A small fixed pin has to carry the middle gear of a three-gear train in a robot's track drive, in a greased pocket. It stands in a 7 mm hole through an aluminium floor 7.5 mm thick; measured outward from that floor, the gear lies from 0.5 to 6.5 mm, the 686 bearing in it (6 × 13 × 5) from 1.5 to 6.5, and a flat cover at 7. The gear has an 11 mm opening below its bearing and turns at about 250 rpm. Because the three axes are in line, both tooth forces push the same way, 500 N together when the brake holds its most. We need 60 a year, fitted from the cover's side.

With the cover only 0.5 mm beyond the bearing there is no room for a screw head or nut, so the pin is held by a press fit alone. It is turned from 303 stainless in three steps.

The foot is 7.03 mm across and fills the whole 7.5 mm of the hole. A collar of 8 mm then stops on the floor and sets the bearing at 1.5 mm. It is small enough to touch only the bearing's inner ring, and clears the gear's opening by 1.5 mm all round. The journal is 6.005 mm, a light press, and ends level with the bearing.

The load acts at the bearing's middle, 4 mm above the floor: 500 × 4 = 2,000 Nmm on a 7 mm section is 59 MPa. At the foot of the 6 mm journal, with a lever of 2.5 mm, it is 59 MPa again, so neither step is the weak one.

CAD program (build123d, mm):

```python
"""Gear pin, along z. The floor's outer face, from which the brief measures, is at z = 41, and the cover lies toward +z."""

from build123d import *

BEARINGS = {686: (6, 13, 5), 6800: (10, 19, 5), 6801: (12, 21, 5), 6901: (12, 24, 6), 6201: (12, 32, 10)}
LEAD_IN = 0.3
PRESS = 0.03
JOURNAL_GRIP = 0.005
GEAR_Y, GEAR_W, GEAR_FLOOR, PAD_Y = 41.5, 6, 41, 33.5
PIN_SEAT = 7


def rounded(corners):
    """A polygon; a third number at a corner is its radius."""
    if sum(a[0] * b[1] - a[1] * b[0] for a, b in zip(corners, [*corners[1:], corners[0]])) < 0:
        corners = corners[::-1]
    with BuildSketch() as outline:
        Polygon(*[corner[:2] for corner in corners], align=None)
        for x, y, *radius in corners:
            if radius:
                fillet(outline.vertices().sort_by_distance((x, y, 0))[0], radius[0])
    return outline.sketch


def section(profile):
    """A profile of radii and heights, to be revolved about z."""
    return Plane.XZ * rounded(profile)


def stepped(start, outside, inside=None, lead=LEAD_IN):
    """The section of a turned piece. Its steps are (diameter, up to z), and each outer corner has a lead-in."""
    def line(steps):
        levels = [start, *(z for _, z in steps)]
        return [point for (d, _), low, high in zip(steps, levels, levels[1:]) for point in ((d / 2, low), (d / 2, high))]
    corners = line(outside) + line(inside or [(0, outside[-1][1])])[::-1]
    profile = []
    for before, here, after in zip(corners[-1:] + corners, corners, corners[1:] + corners[:1]):
        back, on = Vector(before) - Vector(here), Vector(after) - Vector(here)
        if here[0] and lead and on.cross(back).Z > 0:
            size = min(lead, back.length / 3, on.length / 3)
            profile += [tuple(Vector(here) + way.normalized() * size)[:2] for way in (back, on)]
        else:
            profile.append(here)
    return section(profile)


def journal_of(number):
    """The journal that a bearing is pressed onto, and its length."""
    return BEARINGS[number][0] + JOURNAL_GRIP, BEARINGS[number][2]


journal, width = journal_of(686)
with BuildPart() as pin:
    revolve(stepped(PAD_Y, [(PIN_SEAT + PRESS, GEAR_FLOOR), (8, GEAR_Y + GEAR_W - width), (journal, GEAR_Y + GEAR_W)]), Axis.Z)

result = pin.part
```
